A bottle-top metering pump is held on its reagent bottle by a hand-tightened ring. This ring pulls the pump's flange onto the glass rim, yet lets the head swivel once it is on. Heights count from the rim, up positive.

- Bottle: GL45 neck, 45 x 4 mm thread from -18 to -3 mm; a glass bead begins at -23.5 mm.
- Pump flange: 42 mm across, from 0 to 3.5 mm. Above it the pump's body is 38 mm across.
- A fixed jacket starts at 6.8 mm.
- Tightened by wet or gloved fingers to 1.5 N·m.
- Splashes of dilute acid, alkali and ethanol, 15 to 40 °C.
- 4,000 a year.

The ring has to grip a standard thread, bear on a narrow flange and survive splashes. PP does that and moulds well, with the thread formed on an unscrewing core.

The thread runs from -15 mm up to the shoulder at 3.5 mm, and 12 mm of it engages the neck: three turns. The neck needs no thread above the rim, but the core does: if the thread ended at 0, the bore would stay 45 mm wide for another 3.5 mm, and a plain core end of that width can't pass the thread's crests. The flange has to pass the same crests when the ring is fitted, so the longer thread takes no room from it. Above the flange the bore closes to 38.4 mm, which clears the body by 0.2 mm all round and leaves a 3 mm thick shoulder. That shoulder overlaps the flange by 1.8 mm. At 1.5 N·m, with a usual friction factor of 0.2, the pull is about 170 N. Over 227 mm² that is 0.7 MPa, which PP carries easily.

The outside is 54.5 mm across and tapers slightly upward for release. Thirty-six shallow flutes give wet fingers a grip and still leave about 3.7 mm of wall outside the thread. The top ends at 6.5 mm, 0.3 mm below the jacket, so the head can turn.

The part in OpenSCAD (millimetres):

```openscad
// Collar.

$fn = 96;

DRAFT = 0.6;
PLAY = 0.2;
GL45_D = 45;
COLLAR_THREAD = -15;
COLLAR_D = 54.5;
COLLAR_Z = [-23, 6.5];
COLLAR_FLUTES = 36;
BLOCK_D = 38;
FLANGE_H = 3.5;

CHAMFER = 1;
FLUTE_D = 3;
eps = 0.01;

low = COLLAR_Z[0];
top = COLLAR_Z[1];

// How far a drafted wall moves in over its height.
function lean(height) = abs(height) * tan(DRAFT);

module body() {
    rotate_extrude($fn = 180)
        polygon([
            // drafted outside, chamfered at the top
            [COLLAR_D / 2, low],
            [COLLAR_D / 2 - lean(top - CHAMFER - low), top - CHAMFER],
            [COLLAR_D / 2 - lean(top - low) - CHAMFER, top],
            // block
            [BLOCK_D / 2 + PLAY, top],
            [BLOCK_D / 2 + PLAY, FLANGE_H],
            // GL45 thread, drawn plain; it runs up to the shoulder so that the core can unscrew
            [GL45_D / 2, FLANGE_H],
            [GL45_D / 2, COLLAR_THREAD],
            // drafted mouth
            [(GL45_D + 1) / 2, COLLAR_THREAD],
            [(GL45_D + 1) / 2 + lean(low - COLLAR_THREAD), low]
        ]);
}

module flute() {
    translate([0, 0, low - eps])
        cylinder(h = top - low + 2 * eps,
                 r1 = FLUTE_D / 2,
                 r2 = FLUTE_D / 2 + lean(top - low),
                 $fn = 48);
}

difference() {
    body();
    for (i = [0 : COLLAR_FLUTES - 1])
        rotate([0, 0, 5 + i * 360 / COLLAR_FLUTES])
            translate([COLLAR_D / 2 + 0.7, 0, 0])
                flute();
}
```
